A belt motor in a robot's elbow needs a bracket; 300 a year, dry and covered.

Datum: the roll axis, in the plane of the motor's flange. x points back, along the motor. The motor's centre is at y −58.9. It has an 80 mm square flange, a 70 × 3 mm pilot and four 6.6 mm holes on 90 mm, at 45°. It weighs 3.1 kg; allow 5 g.

Its shaft points forward to a 39 mm pulley. The belt pulls 240 N toward the roll axis and needs 0.7 mm of adjustment each way. The driven pulley's rear face is at x −12, and a 29 mm cable tube lies on the roll axis.

The housing's outward face is at y −68, from x −45 to −21, beyond z ±28. It has M6 threads at x −38 and 6 mm pull dowels at x −28, all at z ±34. The dowels are drawn before the motor and its belt slide back off the driven pulley. Stay within z ±42 and short of y −101.5. After removal the motor must return to its place.

The bracket is a plate across the motor with two legs reaching forward to the housing, clear of the belt between them. At 300 a year I mill it from a block of 6061, in three set-ups.

The plate is 10 mm thick and ends at y −19, which clears the cable tube by 4.5 mm; its front face clears the driven pulley by 2 mm. A 54 mm hole passes the motor's pulley.

For belt tension the motor slides on its own screws. M5 screws in its 6.6 mm holes allow 0.8 mm each way, and the recess for the pilot is 71.6 mm to match.

The legs are 12 × 12 mm and lie on the housing's outward face, so the belt's pull presses them home. With the motor's weight 97 mm behind the screws, 5 g gives 152 × 97 / (2 × 130) = 57 MPa beside their holes, which 6061-T6 bears. Reamed holes for the two dowels bring the bracket back to its place.

CAD program (CadQuery, mm):

```python
"""Roll motor bracket."""

import math
import cadquery as cq

LEAD_IN = 0.5
PLAY = 0.03
CLEAR = {3: 3.4, 4: 4.5, 5: 5.5, 6: 6.6, 8: 9, 10: 11, 12: 13.5}
MOTOR_80 = dict(pilot=70, spigot=3, pcd=90)
BELT_PITCH = 5
ROLL_BELT = dict(length=300, driven=48, driving=22)  # pitch length; teeth of its two pulleys
HOOD_SEAT = -68
NOTCH_HALF = 28
MOTOR_4_SEAT, BRACKET_THICK, BRACKET_HALF, BRACKET_INNER, BRACKET_OUTER, LEG_FRONT, LEG_THICK = -145, 10, 40, -19, -100, -189, 12
BRACKET_PIN = 6
MOTOR_4_SCREW, MOTOR_4_TRAVEL = 5, 0.8  # the motor slides so far each way on its screws to tension the belt


def pitch_radius(teeth):
    return teeth * BELT_PITCH / (2 * math.pi)


def belt_span(belt):
    """The distance between a belt's pulleys."""
    free = belt["length"] - (belt["driven"] + belt["driving"]) * BELT_PITCH / 2
    return (free + math.sqrt(free ** 2 - 8 * (pitch_radius(belt["driven"]) - pitch_radius(belt["driving"])) ** 2)) / 4


MOTOR_4_AT = (0, -belt_span(ROLL_BELT), 0)
LEG_SCREWS, LEG_PINS = ([(x - MOTOR_4_SEAT, z) for z in (-34, 34)] for x in (LEG_FRONT + 6, LEG_FRONT + 16))
LEG_TOP, BRACKET_RECESS = HOOD_SEAT - LEG_THICK, MOTOR_80["pilot"] + 2 * MOTOR_4_TRAVEL
LEG_LENGTH = MOTOR_4_SEAT - LEG_FRONT

motor_face = cq.Workplane("YZ", origin=MOTOR_4_AT)
leg_face = cq.Workplane("XZ", origin=(0, LEG_TOP, 0))

# plate
bracket = (
    cq.Workplane("YZ")
    .center((BRACKET_OUTER + BRACKET_INNER) / 2, 0)
    .rect(BRACKET_INNER - BRACKET_OUTER, 2 * BRACKET_HALF)
    .extrude(-BRACKET_THICK)
    .edges("|X")
    .fillet(4)
)

# legs
bracket = (
    bracket.copyWorkplane(leg_face)
    .pushPoints([(-LEG_LENGTH / 2, side * (NOTCH_HALF + BRACKET_HALF) / 2) for side in (-1, 1)])
    .rect(LEG_LENGTH, BRACKET_HALF - NOTCH_HALF)
    .extrude(-LEG_THICK)
)

# motor seat
bracket = (
    bracket.copyWorkplane(motor_face)
    .circle(BRACKET_RECESS / 2)
    .cutBlind(-(MOTOR_80["spigot"] + 1))
    .faces(">X")
    .edges("%CIRCLE")
    .edges(cq.selectors.RadiusNthSelector(-1))
    .chamfer(LEAD_IN)
)
bracket = bracket.copyWorkplane(motor_face).circle(NOTCH_HALF - 1).cutBlind(-BRACKET_THICK)

# motor threads
bracket = (
    bracket.copyWorkplane(motor_face)
    .polarArray(MOTOR_80["pcd"] / 2, 45, 360, 4)
    .hole(MOTOR_4_SCREW, BRACKET_THICK)
)

# leg screw holes
bracket = bracket.copyWorkplane(leg_face).pushPoints(LEG_SCREWS).hole(CLEAR[6], LEG_THICK)

# leg pin holes
bracket = bracket.copyWorkplane(leg_face).pushPoints(LEG_PINS).hole(BRACKET_PIN + PLAY, LEG_THICK)

result = bracket
```
